This housing holds a wheel drive's motor and closes the back of its gearbox. Quantity: 300 a year. Zero is the gearbox joint; depths run toward the motor. Angles are seen from the gearbox.

- Gearbox: 110 mm flange. On a 99 mm circle it has 4 mm pins at 60° and 240°, M4 threads at 120° and 300°, and M5 threads every 60° from 30°.
- Carrying arm: 19 mm plate, 88 mm bore. Its M5 screws pass through our part into the gearbox.
- Two planet shafts at 0° and 180°, 24 mm from the axis, in 14 × 10 mm needle bushes.
- Rotor bearing 28 × 8 mm, front face at 8 mm; its outer ring must slide.
- Stator 70 × 18 mm, glued in, front face at 23 mm; windings 66 mm across stand 5 mm proud.
- End shield at 53 mm: 70 mm spigot, four M4 screws on a 77 mm circle.

The tyre carries 500 N, 46 mm outside the joint. Peak motor torque is 3 N m. The windings' heat must get out, and dust must not get in. Liquid gasket seals the joints with gearbox and end shield.

The rotor's air gap depends on bearing seat and stator bore being concentric, so both are turned in one chucking. I choose 6061 bar because it conducts the windings' heat well.

The 110 mm flange is 10 mm thick and is clamped between arm and gearbox. Behind it the body measures 87.96 mm, a close fit in the arm's bore. Three grooves, 2 mm wide and deep, add cooling surface beyond the arm.

The end wall is 17 mm thick. It holds the needle bushes in bores 11 mm deep and the rotor bearing in a 28.02 mm seat, with 3 mm of metal between them. The stator goes into a 70.05 mm bore against a shoulder at 23 mm; the 68 mm bore in front clears its windings. Glue round the stator holds the peak torque: 3 N m at 35 mm radius is 86 N, or 0.02 MPa over 3,960 mm².

One gearbox pin enters a round hole. The other enters a 5 × 4.03 mm slot aimed at the first, so a small error in pin spacing does not jam the joint.

The model, in build123d:

```python
"""Motor housing. z = 0 is the gearbox joint, and the motor lies toward -z, so the brief's depths are negative here."""

import math
from build123d import *

def sin(degrees):
    return math.sin(math.radians(degrees))


def cos(degrees):
    return math.cos(math.radians(degrees))


def ring_of(circle, angles):
    return [(circle / 2 * cos(a), circle / 2 * sin(a)) for a in angles]


CLEAR = {3: 3.4, 4: 4.5, 5: 5.5, 6: 6.6, 8: 9}  # ISO 273 clearance holes
PITCH = {3: 0.5, 4: 0.7, 5: 0.8, 6: 1, 8: 1.25}  # ISO 261 coarse threads
FAST_MODULE, SUN_TEETH, PLANET_TEETH = 0.6, 17, 63
PLANET_AT = FAST_MODULE * (SUN_TEETH + PLANET_TEETH) / 2
FRONT_BEARING = (12, 28, 8)
REAR_BEARING = (10, 22, 6)
NEEDLE = (10, 14, 10)
SLIDING = 0.02
FRONT_BORE, REAR_BORE = (size[1] + SLIDING for size in (FRONT_BEARING, REAR_BEARING))
NEEDLE_BORE = NEEDLE[1] - 0.025  # R6, for a drawn cup in aluminium
FLANGE_D = 110
MOTOR_FLANGE = 10
MOTOR_D, MOTOR_END, MOTOR_WALL, FRONT_SEAT = 88, -53, -17, -8
STATOR_D = 70
STATOR_Z = -23
FIN_GROOVES, FIN_GAP, FIN_ROOT = (-33, -36.5, -40), 2, 84
PLANET_PLACES = ring_of(2 * PLANET_AT, (0, 180))
MOUNT_SCREWS = ring_of(99, range(30, 360, 60))  # M5
CASE_DOWELS, CASE_SCREWS = ring_of(99, (60, 240)), ring_of(99, (120, 300))  # 4 mm and M4
TIE_SCREWS = ring_of(77, range(45, 360, 90))  # M4
DOWEL_D = 4
DOWEL_SLOT = (5, 4.03)  # of each pair one pin locates in a hole, and the other clocks in a slot that points at it
TIE_THREAD = 10
CASE_SINK = (8, 4.5)
CUT = Mode.SUBTRACT


def chamfered(points):
    """(diameter, z) corners of a turned outline; a third number breaks that corner at 45 degrees."""
    out = []
    for k, (d, z, *size) in enumerate(points):
        for other in (points[k - 1], points[(k + 1) % len(points)]) if size else ():
            run = math.hypot((other[0] - d) / 2, other[1] - z)
            out.append((d + (other[0] - d) * size[0] / run, z + (other[1] - z) * size[0] / run))
        out += [] if size else [(d, z)]
    return out


def half_section(points):
    return Face(Wire.make_polygon([(d / 2, 0, z) for d, z in chamfered(points)]))


def holes(plane, places, d, depth):
    """Round holes that go in against the plane's normal."""
    return [Solid.make_cylinder(d / 2, depth, Plane(plane.from_local_coords(place), z_dir=-plane.z_dir)) for place in places]


def dowel_slot(places):
    """Round the second of two dowels, and in line with the first."""
    (x0, y0), (x, y) = places
    with BuildSketch(mode=Mode.PRIVATE) as slot, Locations((x, y)):
        SlotOverall(*DOWEL_SLOT, rotation=math.degrees(math.atan2(y - y0, x - x0)))
    return slot.sketch


def level(z, way=1):
    return Plane((0, 0, z), x_dir=(1, 0, 0), z_dir=(0, 0, 1)) if way > 0 else Plane((0, 0, z), x_dir=(-1, 0, 0), z_dir=(0, 0, -1))


def drill_depth(thread_d, thread):
    """A blind tapped hole is drilled three pitches past its thread."""
    return thread + 3 * PITCH[thread_d]


def tapped_holes(plane, places, d, thread):
    return [a.fuse(b) for a, b in zip(holes(plane, places, d, thread), holes(plane, places, d - PITCH[d], drill_depth(d, thread)))]


def groove(root_d, low, high, outer_d, radius=0):
    section = half_section([(root_d, low), (outer_d + 1, low), (outer_d + 1, high), (root_d, high)])
    return section.fillet_2d(radius, section.vertices().group_by(Axis.X)[0]) if radius else section


MOTOR_HOUSING = [(MOTOR_D - 0.04, MOTOR_END, 0.5), (MOTOR_D - 0.04, -MOTOR_FLANGE), (FLANGE_D, -MOTOR_FLANGE, 0.5), (FLANGE_D, 0, 0.5), (22, 0), (22, FRONT_SEAT), (FRONT_BORE, FRONT_SEAT),
                 (FRONT_BORE, MOTOR_WALL, 0.5), (STATOR_D - 2, MOTOR_WALL), (STATOR_D - 2, STATOR_Z), (STATOR_D + 0.05, STATOR_Z), (STATOR_D + 0.05, MOTOR_END, 0.5)]
NEEDLE_DEEP = NEEDLE[2] + 1

with BuildPart() as housing:
    revolve(half_section(MOTOR_HOUSING), Axis.Z)
    for z in FIN_GROOVES:
        revolve(groove(FIN_ROOT, z, z + FIN_GAP, MOTOR_D), Axis.Z, mode=CUT)
    add(holes(Plane.XY, PLANET_PLACES, NEEDLE_BORE, NEEDLE_DEEP), mode=CUT)
    add(holes(Plane.XY, MOUNT_SCREWS, CLEAR[5], MOTOR_FLANGE), mode=CUT)
    add(holes(Plane.XY, CASE_DOWELS[:1], DOWEL_D, MOTOR_FLANGE), mode=CUT)
    extrude(dowel_slot(CASE_DOWELS), -MOTOR_FLANGE, mode=CUT)
    add(holes(Plane.XY, CASE_SCREWS, CLEAR[4], MOTOR_FLANGE), mode=CUT)
    add(holes(level(-MOTOR_FLANGE, -1), [(-x, y) for x, y in CASE_SCREWS], *CASE_SINK), mode=CUT)
    add(tapped_holes(level(MOTOR_END, -1), TIE_SCREWS, 4, TIE_THREAD), mode=CUT)

result = housing.part
```
